This upper body of a palm-sized quadcopter covers its electronics and holds down four folding arms. Heights (mm) are from the floor. The lower shell meets it at 19.5 and arches up to 23.0 on both flanks, 8.1 to each side. Four upright fold axes stand 24 from the centre on the diagonals. On each, an arm 6.8 wide swings 106° anticlockwise from radial; its root (radius 5, bore 3.8) ends at 21.3. The lower shell has a nest there, 3.15 wide from 15.7 to 14.7, open below by a 1.6 hole. Inside, plugs at 8.8 radius stand 27.0 high, leads 2 higher. A lamp at 17 radius behind each axis must be seen outside. A 5.4 lens barrel looks out at 19.5 in the nose, and a 7.4 wide charging socket reaches 21.0 in the tail; its lamp, 6.3 to the craft's right of the socket's middle, must be seen too. A palm may press 50 N on the crown. No slides; 200,000 a year.

The plugs and their leads set the height, so the shell is a 1 mm dome, part of an ellipse, with its crown at 31.4 mm. A dome also carries a palm better than a flat lid; the 50 N remains to be tested. ABS, injection moulded, suits a thin shell that must take screws.

Each arm is held by a cap whose underside is at 21.5, which leaves the root 0.2 mm of end play. A boss hangs from the cap, 3.5 mm across as a journal and 3.0 mm at its tip, which lands on the floor of the nest. A screw from below therefore pulls plastic on plastic and cannot pinch the arm. Its 1.1 mm pilot is 7.2 mm deep and stops 1.3 mm below the cap's top.

The cap is cored 0.4 mm underneath. A slot 2.2 mm wide lets each lamp shine out, and two slots in the dome let heat escape. The lens and charging openings are cut from the seam upward, so the tool opens straight.

The part in FreeCAD (millimetres):

```python
"""Top shell."""

import FreeCAD as App
import Part
from FreeCAD import Vector
import math

FOLD_R = 24                 # body centre to a fold axis
FOLD_FULL = 106
CORNERS = {"rear left": 45, "rear right": 135, "front right": 225, "front left": 315}
WALL = 1.0
DRAFT = 0.7
SLOPE = math.tan(math.radians(DRAFT))
PLAY = 0.1                  # a side, in running fits
LEAD_IN = 0.3
FILLET = 0.3                # inside corners
BODY_R = 19.6
SEAM_Z = 19.5
ARCH_Z, ARCH_W, ARCH_H = 18.2, 8.4, 4.8         # the seam arches over each flank
DOME_Z, DOME_A, DOME_B = 19, 22.6, 11.7           # the dome is part of an ellipse
RIM = [(19.5, 24.4), (19.3, 25), (18.8, 25.7), (17.2, 27.7)]
RIM_INSIDE = [(18.5, 22.7), (17.2, 25.2), (15.6, 27.5)]
SIDE_RIM = [(18.2, 27), (18.3, 25.6), (18.7, 25.4), (19.7, 23.7)]
SIDE_RIM_ANGLE = 72
ARCH_RIB, ARCH_RIB_ANGLE = [(18.7, 20.5), (17.9, 23), (17.0, 25.3), (17.8, 25.3), (19, 23)], 56     # inside the rim
BAND = [(0, 5.0, 0.7), (5, 5.2, 0.7), (10, 5.6, 0.7), (15, 6.2, 0.7), (19.5, 6.6, 0.6)]  # y, half width, rise
BAND_FLANK, BAND_SKIRT = 22, 3.5                # degrees below the dome's own slope; width
BROW_W, BROW_R, BROW_Z, BROW_ROUND = 11.6, 18.9, 24.7, 1.2
FACET_W, FACET_TOP = 7.2, (18.4, 26.5)
VENTS, VENT_L, VENT_W = [(-6.9, 7.1), (-7.4, 5.5)], 2.6, 0.9
LENS_HOLE = 5.6
KNUCKLE_R, NECK_X, NECK_W = 6.2, -6, 4.6
LUG_Z = 14
WINDOW_FOOT = 1.2
LEDGE_Z = 20.9
CAP_R, CAP_Z, CAP_TOP, CAP_ROUND = 5.7, 21.5, 23.2, 0.4
RING_R, RING_W, RING_DEPTH, RING_GAP = 3.75, 0.8, 0.25, 44
PEEP_X, PEEP_L, PEEP_W = -3.65, 1.3, 2.2        # light slot in the gap of the ring
LAMP_WINDOW_Z = 24                              # the slot opens through the dome's wall, on the lamp
NECK_BLEND, NECK_ARC = 0.6, 24                  # blend from a cap into the dome, and the degrees that it spans
NECK_PAD_X, NECK_PAD_Z = (-6.3, -5.2), (22.1, 24.8)     # the wall is thicker inside, round the slot
POCKET_R, POCKET_DEPTH = 4.0, 0.4               # coring under the cap
BOSS_D, BOSS_Z = 3.0, 14.7
JOURNAL_D, JOURNAL_Z = 3.5, 16                  # the boss is thicker above its nest
WIRE_GATE = (-3.3, 0.6)                         # sides of the leads' gate in the lower shell; this shell's gate is wider and shares only the first
WALL_END = [(4.25, 0), (4.8, -1.5)]             # land and chamfer of the open stop
PILOT_D = 1.1
PIVOT_PILOT = 7.3
ARM_W = 6.8
ROOT_R = 5.0
SOCKET_R = ROOT_R + PLAY
BOARD_Z = 21
EAR_W = 3.6
USB_W = 7.4
USB_H = 2.45
CHARGE_LAMP_AT, CHARGE_WINDOW = (-6.3, 15.3), 1.4
UP = Vector(0, 0, 1)


def polar(r, angle):
    return r * math.cos(math.radians(angle)), r * math.sin(math.radians(angle))


def around(shape, angles):
    """Copies of the shape, turned about z to these angles."""
    return [shape.rotated(Vector(), UP, angle) for angle in angles]


def at_knuckles(shape):
    """Copies of the shape, moved from the origin to each fold axis."""
    return around(shape.translated(Vector(FOLD_R, 0, 0)), CORNERS.values())


def upright(points):
    return [Vector(x, 0, z) for x, z in points]


def arched(arc, *rest):
    """A closed wire: an arc through three points, then straight lines through the rest."""
    return Part.Wire([Part.Arc(*arc).toShape()] + Part.makePolygon([arc[2], *rest, arc[0]]).Edges)


def spun(outline, start=0, arc=360):
    """A revolve about z of a closed wire in the XZ plane, from the angle start."""
    return Part.Face(outline).revolve(Vector(), UP, arc).rotated(Vector(), UP, start)


def turned(profile, start=0, arc=360, rounded=None):
    """A revolve about z of the closed profile (r, z), from the angle start. rounded: the corner that has a fillet."""
    corners = upright(profile)
    if rounded is None:
        return spun(Part.makePolygon(corners + corners[:1]), start, arc)
    before, corner, *rest = corners[rounded - 1:] + corners[:rounded - 1]
    back, ahead = (before - corner).normalize(), (rest[0] - corner).normalize()
    inward = (back + ahead).normalize()
    half = back.getAngle(ahead) / 2
    reach = FILLET / math.tan(half)
    bend = (corner + back * reach, corner + inward * (FILLET / math.sin(half) - FILLET), corner + ahead * reach)
    return spun(arched(bend, *rest, before), start, arc)


def post(d, root, tip, round_tip=False):
    """A round post or core pin, d across at its tip, with draft toward its root."""
    return turned([(0, root), (d / 2 + SLOPE * abs(tip - root), root), (d / 2, tip), (0, tip)], rounded=2 if round_tip else None)


def boss(d, root, tip):
    """A post with a fillet at its root."""
    r, sunk = d / 2 + SLOPE * abs(tip - root), root - math.copysign(PLAY, tip - root)
    return turned([(0, sunk), (r + FILLET + PLAY, sunk), (r + FILLET + PLAY, root), (r, root), (d / 2, tip), (0, tip)], rounded=3)


def tapered(plan, root, tip):
    """A prism of this counterclockwise plan at its root, with draft toward its tip."""
    inset = SLOPE * abs(tip - root)
    corners = [Vector(x, y, 0) for x, y in plan]
    foot, head = [], []
    for k, corner in enumerate(corners):
        side = UP.cross((corner - corners[k - 1]).normalize())
        next_side = UP.cross((corners[(k + 1) % len(corners)] - corner).normalize())
        foot.append(corner + Vector(0, 0, root))
        head.append(corner + (side + next_side) * (inset / (1 + side.dot(next_side))) + Vector(0, 0, tip))
    return Part.makeLoft([Part.makePolygon(foot + foot[:1]), Part.makePolygon(head + head[:1])], True, True)


def slab(x0, x1, y0, y1, root, tip):
    """A rib or a blade of the mould, of this plan at its root, with draft toward its tip."""
    return tapered([(x0, y0), (x1, y0), (x1, y1), (x0, y1)], root, tip)


def above_seam():
    """All that lies above the seam of the two shells."""
    x = -2 * FOLD_R
    room = Part.makeBox(4 * FOLD_R, 4 * FOLD_R, FOLD_R, Vector(x, -2 * FOLD_R, SEAM_Z))
    arch = Part.Ellipse(Vector(x, ARCH_W, ARCH_Z), Vector(x, 0, ARCH_Z + ARCH_H), Vector(x, 0, ARCH_Z))
    return room.cut(Part.Face(Part.Wire(arch.toShape())).extrude(Vector(4 * FOLD_R, 0, 0)))


def dome_height(x, y):
    return DOME_Z + DOME_B * math.sqrt(1 - (x * x + y * y) / DOME_A ** 2)


def band():
    """The raised band from nose to tail; its flanks sink into the dome."""
    sections = []
    for y, half, rise in [(-y, half, rise) for y, half, rise in BAND[:0:-1]] + BAND:
        crown, edge = dome_height(0, y) + rise, dome_height(half, y) + rise
        fall = (dome_height(half - 1, y) - dome_height(half, y)) + math.tan(math.radians(BAND_FLANK))
        foot = (half + BAND_SKIRT, edge - BAND_SKIRT * fall)
        sections.append(arched((Vector(-half, y, edge), Vector(0, y, crown), Vector(half, y, edge)),
                               Vector(foot[0], y, foot[1]), Vector(-foot[0], y, foot[1])))
    return Part.makeLoft(sections, True, False, False, 8)


def dome(inset=0.0):
    """The dome with its band and rim; with an inset, the room under it."""
    base = SEAM_Z - 2 * WALL
    wall_r = BODY_R + SLOPE * (SEAM_Z - base) - inset
    a, top = DOME_A - inset, DOME_Z + DOME_B - inset
    ellipse = Part.Ellipse(Vector(a, 0, DOME_Z), Vector(0, 0, top), Vector(0, 0, DOME_Z))
    sides = Part.makePolygon(upright([(0, top), (0, base), (a, base), (a, DOME_Z)]))
    crown = spun(Part.Wire([ellipse.toShape(0, math.pi / 2)] + sides.Edges))
    crown = crown.fuse(band().translated(Vector(0, 0, -inset))).removeSplitter()

    rim = RIM_INSIDE if inset else RIM
    around_rim = [(rim[-1][0] - 3, rim[-1][1] + 6), (0, rim[-1][1] + 6), (0, base), (wall_r, base)]
    if inset:
        limit = turned(rim + around_rim)
    else:
        limit = spun(arched(upright(rim[:3]), *upright(rim[3:] + around_rim)))
    return crown.common(limit).removeSplitter()


def knuckle_block(r, root, tip, edge):
    """One storey of a knuckle: a round end on a neck, with draft and a rounded edge at its tip."""
    sections = []
    for z, size in ((root, r), (tip, r - SLOPE * abs(tip - root))):
        corner = (NECK_X, NECK_W - (r - size))
        reach = math.hypot(*corner)
        touch = math.degrees(math.atan2(corner[1], corner[0]) - math.acos(size / reach))
        sections.append(arched((Vector(*polar(size, -touch), z), Vector(size, 0, z), Vector(*polar(size, touch), z)),
                               Vector(*corner, z), Vector(NECK_X, -corner[1], z)))
    block = Part.makeLoft(sections, True, True)
    rim = [e for e in block.Edges if e.BoundBox.ZMin > tip - 0.01 and e.CenterOfMass.x > NECK_X + 0.01]
    return block.makeFillet(edge, rim)


def arm_sweep(level, top):
    """The window in which an arm swings: its ends are the open and the folded stop."""
    half, far = ARM_W / 2, KNUCKLE_R + 3 * WALL
    fold = App.Rotation(UP, FOLD_FULL)
    folded = [fold.multVec(Vector(x, half, 0)) for x in (far, 0)]
    (land, _), (out, back) = WALL_END
    return tapered([(0, -half), (land, -half), (out, back - half), (far, back - half), (far, far),
                    *[(p.x, p.y) for p in folded]], level, top)


def cap_socket():
    """What is hollow under a knuckle's cap."""
    # no rim closes over the leads; the lamp looks through the upper part
    gate = slab(NECK_X - WALL, 0, WIRE_GATE[0], EAR_W / 2 + WALL / 2, SEAM_Z - WALL, CAP_Z)
    gate = gate.makeFillet(WALL, [e for e in gate.Edges
                                  if e.BoundBox.ZMin > CAP_Z - 0.01 and e.BoundBox.YLength < 0.01])
    gate = gate.fuse(slab(NECK_X - WALL, PEEP_X, -PEEP_W / 2, PEEP_W / 2, CAP_Z - WALL / 2, LAMP_WINDOW_Z)).removeSplitter()

    # rounded where the cap leaves the dome
    y, z, r = ARM_W / 2 - WINDOW_FOOT, CAP_Z - WINDOW_FOOT, WINDOW_FOOT
    foot = arched((Vector(0, y + r, z), Vector(0, y + r * math.sqrt(0.5), z + r * math.sqrt(0.5)), Vector(0, y, z + r)),
                  Vector(0, y, z + 2 * r), Vector(0, y + 2 * r, z + 2 * r), Vector(0, y + 2 * r, z))
    foot = Part.Face(foot).extrude(Vector(2 * KNUCKLE_R, 0, 0)).rotated(Vector(), UP, FOLD_FULL)
    window = arm_sweep(SEAM_Z - WALL, CAP_Z).cut(foot)

    socket = post(2 * (SOCKET_R + SLOPE * (SEAM_Z - LUG_Z)), SEAM_Z - WALL, CAP_Z)
    socket = socket.fuse(window).removeSplitter()
    socket = socket.fuse(gate).removeSplitter()
    return socket.fuse(post(2 * POCKET_R, CAP_Z, CAP_Z + POCKET_DEPTH, round_tip=True)).removeSplitter()


def peep():
    return slab(PEEP_X - PEEP_L / 2, PEEP_X + PEEP_L / 2, -PEEP_W / 2, PEEP_W / 2, CAP_TOP, CAP_Z - WALL / 2)


def slot(x, y, z, r):
    """The outline of a vent, with ends of radius r."""
    x0, x1 = x - (VENT_L - VENT_W) / 2, x + (VENT_L - VENT_W) / 2
    a, b, c, d = Vector(x1, y - r, z), Vector(x1, y + r, z), Vector(x0, y + r, z), Vector(x0, y - r, z)
    return Part.Wire([Part.Arc(a, Vector(x1 + r, y, z), b).toShape(), Part.makeLine(b, c),
                      Part.Arc(c, Vector(x0 - r, y, z), d).toShape(), Part.makeLine(d, a)])


def vents():
    z = DOME_Z + DOME_B - 4
    return [Part.makeLoft([slot(x, y, z, VENT_W / 2), slot(x, y, z + 5, VENT_W / 2 + 5 * SLOPE)], True, True)
            for x, y in VENTS]


def ports():
    """Openings on the seam: the lens in the nose, the charging socket and its lamp in the tail."""
    holes = Part.makeCylinder(LENS_HOLE / 2, 4 * WALL, Vector(0, -BODY_R - 2 * WALL, SEAM_Z), Vector(0, 1, 0))
    half, x, inside = USB_W / 2 + 3 * PLAY, CHARGE_LAMP_AT[0], BODY_R - 2 * WALL
    blades = [slab(-half, half, inside, BODY_R + WALL, SEAM_Z, tip)
              for tip in (BOARD_Z - USB_H - 2 * PLAY, BOARD_Z + 2 * PLAY)]
    blades.append(slab(x - CHARGE_WINDOW / 2, x + CHARGE_WINDOW / 2, inside - WALL, BODY_R + WALL, SEAM_Z, BOARD_Z + 2 * PLAY))
    return holes.fuse(blades)


knuckle = knuckle_block(KNUCKLE_R, SEAM_Z, LEDGE_Z, CAP_ROUND)
knuckle = knuckle.fuse(knuckle_block(CAP_R, SEAM_Z, CAP_TOP, CAP_ROUND)).removeSplitter()

ring = turned([(RING_R - RING_W / 2, CAP_TOP), (RING_R - RING_W / 2 + PLAY, CAP_TOP - RING_DEPTH),
               (RING_R + RING_W / 2 - PLAY, CAP_TOP - RING_DEPTH), (RING_R + RING_W / 2, CAP_TOP)], RING_GAP / 2 - 180, 360 - RING_GAP)

# upper journal of the arm
journal = post(BOSS_D, JOURNAL_Z, BOSS_Z)
journal = journal.makeChamfer(LEAD_IN / 2, [e for e in journal.Edges if e.BoundBox.ZMax < BOSS_Z + 0.01])
journal = journal.fuse(turned([(0, JOURNAL_Z - LEAD_IN), (BOSS_D / 2 - PLAY, JOURNAL_Z - LEAD_IN),
                               (JOURNAL_D / 2, JOURNAL_Z + LEAD_IN), (0, JOURNAL_Z + LEAD_IN)])).removeSplitter()
journal = journal.fuse(boss(JOURNAL_D, CAP_Z + POCKET_DEPTH, JOURNAL_Z + LEAD_IN)).removeSplitter()
journal = journal.cut(Part.makeCylinder(PILOT_D / 2, PIVOT_PILOT, Vector(0, 0, BOSS_Z)))

facet = Part.makePolygon([Vector(x, -FACET_W / 2, z) for x, z in (
    (BODY_R, CAP_TOP), (BODY_R + WALL, CAP_TOP), (BODY_R + WALL, FACET_TOP[1]), FACET_TOP, (BODY_R, CAP_TOP))])
facet = Part.Face(facet).extrude(Vector(0, FACET_W, 0))

toe, top = (BODY_R + NECK_BLEND, CAP_TOP), (BODY_R - NECK_BLEND, CAP_TOP + 2 * NECK_BLEND)
dip = NECK_BLEND * (3 - math.sqrt(7)) * math.sqrt(0.5)      # the arc's radius is 3 * NECK_BLEND
blend = spun(arched(upright([toe, (BODY_R - dip, CAP_TOP + NECK_BLEND - dip), top]), Vector(top[0], 0, CAP_TOP)),
             -NECK_ARC / 2, NECK_ARC)

half = math.degrees(math.asin(BROW_W / 2 / BODY_R))
brow = turned([(BROW_R, BROW_Z + 0.2), (BODY_R + WALL, BROW_Z - 0.2), (BODY_R + WALL, BROW_Z + 3), (BROW_R - 0.3, BROW_Z + 3)], -half, 2 * half)
brow = brow.makeFillet(BROW_ROUND, [e for e in brow.Edges if isinstance(e.Curve, Part.Line)
                                    and all(math.hypot(v.X, v.Y) < BROW_R + 0.01 for v in e.Vertexes)])

shell = dome()
# Stepped rim along the flanks, brows at nose and tail, a facet behind each knuckle
relief = SIDE_RIM + [(FOLD_R, SIDE_RIM[-1][1]), (FOLD_R, SIDE_RIM[0][1])]
for side in (0, 180):
    shell = shell.cut(turned(relief, side - SIDE_RIM_ANGLE / 2, SIDE_RIM_ANGLE)).removeSplitter()
shell = shell.cut(around(brow, (90, 270))).removeSplitter()
shell = shell.cut(around(facet, CORNERS.values())).removeSplitter()
shell = shell.fuse(at_knuckles(knuckle)).removeSplitter()
shell = shell.fuse(around(blend, CORNERS.values())).removeSplitter()
shell = shell.cut(dome(WALL)).removeSplitter()
neck_pad = slab(*NECK_PAD_X, -FACET_W / 2, FACET_W / 2, NECK_PAD_Z[1], NECK_PAD_Z[0])
shell = shell.fuse(at_knuckles(neck_pad)).removeSplitter()
for side in (0, 180):
    shell = shell.fuse(turned(ARCH_RIB, side - ARCH_RIB_ANGLE / 2, ARCH_RIB_ANGLE)).removeSplitter()
shell = shell.common(above_seam()).removeSplitter()
for hollow in (cap_socket(), ring, peep()):
    shell = shell.cut(at_knuckles(hollow)).removeSplitter()
shell = shell.fuse(at_knuckles(journal)).removeSplitter()
shell = shell.cut(vents()).removeSplitter()
shell = shell.cut(ports()).removeSplitter()

result = shell
Part.show(result)
```
